Each of a delivery robot's two drive wheels slides on a keyed 17 mm axle and must be drawn against the axle's collar. The axle ends 1 mm inside the outer face of the wheel's hub, which is 34 mm across, and has an M6 thread in its end. Taking the hub's outer face as zero, the robot's frame has an edge at 6 mm, which anything wider than about 15 mm may pass when the wheel is pushed fully up. Side loads reach 420 N in a hard hit. The floor is mopped wet. Make 240 a year.

A disc under one M6 screw is enough. At 24 mm it bears on the hub from the 17 mm bore outward, 3.5 mm all round except at the keyway, and since the axle stops 1 mm short, the screw's pull goes into the hub and not into the axle's end.

The disc bridges the bore, so it bends. From the edge of the screw's head to the middle of the seat is 5.25 mm; round the head, 31 mm of 4 mm plate takes 420 x 5.25 / 84 = 26 MPa. The screw's own pull loads it more, so it is tightened to about 3 kN, which adds some 190 MPa. Thicker would cost clearance: 4 mm leaves 2 mm to the frame's edge.

It is laser cut from S235 plate with a 6.6 mm hole and zinc plated. There is nothing to turn.

CAD program (build123d, mm):

```python
"""Axle cap. Draws the wheel against the axle's collar."""

from build123d import *

ON = (Align.CENTER, Align.CENTER, Align.MIN)
CLEAR = {3: 3.4, 4: 4.5, 5: 5.5, 6: 6.6, 8: 9}  # clearance holes, ISO 273 medium
CAP_D, CAP_T = 24, 4


def holes(d, places, depth=None):
    """Drills through all at places (x, y), or so deep to either side of each location."""
    with Locations(*places):
        Cylinder(d / 2, 2 * (depth or 2000), mode=Mode.SUBTRACT)


with BuildPart() as cap:
    Cylinder(CAP_D / 2, CAP_T, align=ON)
    holes(CLEAR[6], [(0, 0)])

result = cap.part
```
